The rod carries the push of an 8 mm air piston to a sliding table, 35 N at most, over a 75 mm stroke. Give positions along the axis from the body's front end, with the table fully back.

At the front a loose collar, 3 mm long, butts on the rod at x = 108.6. Ahead of it comes a bushing with an M3 thread 6.8 mm deep. At the rear a magnet holder, 4.05 mm long with a 3.1 mm bore, butts at x = 209.6, followed by a piston with 5.6 mm of M3 thread. Both threaded joints are tightened to 0.45 N m.

In between, the rod slides in a 4.03 mm bearing at x = 111 to 113.5 and a 4 mm lip seal up to 115.7; their cover ends at 125.3. The rod is pushed in from the rear, through the seal. Air may be damp. 3,000 a year.

The seal decides the surface: the shank is turned from 303 stainless and ground to 3.98 mm, which leaves 0.05 mm in the bearing. It is 101 mm long between its shoulders.

Buckling is no concern. With the table out, about 80 mm stands free, and π² × 193,000 × 12.3 / 80² is about 3.7 kN against a push of 35 N.

Each end has 8.5 mm of M3 stud with a relief groove, so the collar and the magnet holder seat squarely on the shoulders. That puts 5.5 mm into the bushing and 4.45 mm into the piston. The front shoulder tapers over 0.5 mm, so it does not cut the seal as it passes.

To tighten the piston, a spanner needs a grip that is not the sealing surface. Two flats, 3.2 mm across and 5 mm long, lie next to the rear shoulder. At full stroke they stop 3.5 mm short of the cover.

The model, in build123d:

```python
"""Rod. Origin in the front shoulder."""

from build123d import *

SIDES = (-1, 1)
ROD_D = 3.98
ROD_L = 101
ROD_THREAD = 3
ROD_ENDS = (8.5, 8.5)
RELIEF_D, RELIEF_W = 2.3, 1.5
ROD_FLATS, ROD_FLATS_L, ROD_FLATS_AT = 3.2, 5, 0.8  # for a spanner, next to the piston, where they never reach bearing or seal
ON_FLOOR = (Align.CENTER, Align.CENTER, Align.MIN)
HANGING = (Align.CENTER, Align.CENTER, Align.MAX)


class Turned(BasePartObject):
    """A body of revolution about z through the corners (radius, z)."""

    def __init__(self, *corners, rotation=(0, 0, 0), mode=Mode.ADD):
        rim = Wire.make_polygon([(r, 0, z) for r, z in corners])
        super().__init__(Solid.revolve(Face(rim), 360, Axis.Z), rotation=rotation, mode=mode)


with BuildPart() as rod:
    with Locations((0, 0, -ROD_ENDS[0])):
        Cylinder(ROD_THREAD / 2, ROD_L + sum(ROD_ENDS), align=ON_FLOOR)
    chamfer(rod.edges().filter_by(GeomType.CIRCLE), 0.35)
    Turned((0, 0), (ROD_D / 2 - 0.15, 0), (ROD_D / 2, 0.5), (ROD_D / 2, ROD_L), (0, ROD_L))  # lead-in for the rod seal
    for z in (-RELIEF_W, ROD_L):
        Turned((RELIEF_D / 2, z), (ROD_D, z), (ROD_D, z + RELIEF_W), (RELIEF_D / 2, z + RELIEF_W), mode=Mode.SUBTRACT)
    with Locations(*[(0, s * (ROD_FLATS + ROD_D) / 2, ROD_L - ROD_FLATS_AT) for s in SIDES]):
        Box(ROD_D, ROD_D, ROD_FLATS_L, align=HANGING, mode=Mode.SUBTRACT)

result = rod.part
```
